This piece closes the front of a sewer crawler's lamp housing and holds two round windows, 24.9 mm across and 2 mm thick, before LED groups centred 19.5 mm either side of the middle. Taking the point midway between the lamps on the housing's face as zero, the housing is 80 mm wide and reaches 18.5 mm up and down with its upper corners cut off by 8 mm and its lower ones rounded to a 3 mm radius; a 1 mm O-ring lies in its face on a round-ended line 69.4 x 30.4 mm, and M2.5 threads lie at 34.5 mm to each side and 14 mm down, and at 33 mm to each side and 12.5 mm up. Water presses from outside with 1 bar, gas from inside with 0.5 bar. Per year, 400 are made.

The larger pressure comes from outside, so the windows go in from the front and water pushes them onto a shoulder. Each seat is 25 mm wide and 2 mm deep, flush with the glass, above a 21 mm opening. The shoulder is 2 mm wide and carries 49 N / 141 mm² = 0.35 MPa.

In air the gas pushes a window outward with 0.05 x 346 = 17 N, which its glue must hold.

The plate is 4 mm thick: 2 mm for the glass and 2 mm for the shoulder. Its back stays flat for the O-ring. Four countersunk screws lie outside the seal's line, so their holes need no seals.

It follows the housing's outline, with a 1 mm chamfer in front. Aluminium 6061-T6 is light on a raised head and carries heat. The plate is milled on both sides.

CAD program (build123d, mm):

```python
"""Light front. x points forward, z up; the brief's zero lies at x = 38, y = 0, z = 56.5."""

from build123d import *

SIDES = (-1, 1)  # right, left
CLEAR = {1.6: 1.8, 2: 2.4, 2.5: 2.9, 3: 3.4, 4: 4.5, 5: 5.5, 6: 6.6}  # ISO 273 medium
SUNK_HEAD = 2.24  # ISO 10642 head, in diameters
LIGHT_FRONT = 38
LIGHT_FACE = 42
LIGHT_Y = 40
LIGHT_BOTTOM = 38
LIGHT_TOP = 75
LAMP_Y = 19.5
LAMP_Z = 56.5
LIGHT_FACE_SCREWS = [(s * y, z) for s in SIDES for y, z in ((34.5, 42.5), (33, 69))]
DOWN = (Align.CENTER, Align.CENTER, Align.MAX)
CUT = Mode.SUBTRACT


def fore(x=0, y=0, z=0):
    return Pos(x, y, z) * Plane.YZ.location


def drilled(d, depth):
    Cylinder(d / 2, depth, align=DOWN, mode=CUT)


def countersunk(d, depth):
    top = SUNK_HEAD * d / 2
    drilled(CLEAR[d], depth)
    Cone(CLEAR[d] / 2, top, top - CLEAR[d] / 2, align=DOWN, mode=CUT)


def cornered(*corners):
    """A polygon through (x, y) or (x, y, corner radius), anticlockwise."""
    with BuildSketch() as sketch:
        Polygon(*[c[:2] for c in corners], align=None)
        for x, y, radius in (c for c in corners if len(c) == 3):
            fillet(sketch.vertices().sort_by_distance((x, y, 0))[0], radius)
    return sketch.sketch


def light_section():
    right = [(LIGHT_Y, LIGHT_BOTTOM, 3), (LIGHT_Y, LIGHT_TOP - 8, 1), (LIGHT_Y - 8, LIGHT_TOP, 1)]
    return cornered(*right, *[(-y, z, r) for y, z, r in reversed(right)])


with BuildPart() as front:
    extrude(Plane.YZ.offset(LIGHT_FRONT) * light_section(), LIGHT_FACE - LIGHT_FRONT)
    chamfer(front.faces().sort_by(Axis.X)[-1].edges(), 1)
    with Locations(*[fore(LIGHT_FACE, s * LAMP_Y, LAMP_Z) for s in SIDES]):  # the water presses the windows onto their shoulders
        drilled(25, 2)
        drilled(21, 4)
    with Locations(*[fore(LIGHT_FACE, y, z) for y, z in LIGHT_FACE_SCREWS]):
        countersunk(2.5, 4)

result = front.part
```
